A small air piston needs a soft stop at the end of its stroke. The stop is glued to the flat end of a brass cover, 17 mm in diameter, and a 10 mm rod slides through the middle. A slot 3 mm wide and 1 mm deep runs across that end; it lets air inside the stop while the piston rests on it, and must stay open. Measured from that flat end, the piston may come to rest anywhere from 1 to 2 mm away.

The piston's face is 19.6 mm across in a 20 mm bore. It arrives at about 0.5 m/s with 0.3 kg moving, up to 60 times a minute. Air enters through the bore wall right beside the stop and must not be blocked. Expect dry or lightly greased air and -5 to 60 °C. Quantity: 3,000 a year.

The blow is small: ½ x 0.3 kg x (0.5 m/s)² = 0.04 J. A flat ring of NBR sheet can take it, and NBR stands the grease and the temperature range. Flat sheet also means a simple steel-rule die and no mould.

The outside is 17 mm, equal to the cover's end. That supports the ring out to its edge, except where it bridges the 3 mm slot, and leaves 1.5 mm all round to the bore for the incoming air. Glue goes only on the flats beside the slot. The hole is 10.5 mm, so the rod passes without rubbing. The remaining web is 3.25 mm wide, enough to cut cleanly and to glue.

At 1.5 mm thick, the ring puts the piston in the middle of its permitted range. How far it compresses, and its life under repeated blows, are to be tested.

The model, in OpenSCAD:

```openscad
// Damper.

$fn = 96;

NOSE_D = 17;
DAMPER_ID = 10.5;  // end stops of rubber sheet
DAMPER_T = 1.5;

eps = 0.01;

difference() {
    cylinder(d = NOSE_D, h = DAMPER_T);
    translate([0, 0, -eps])
        cylinder(d = DAMPER_ID, h = DAMPER_T + 2 * eps);
}
```
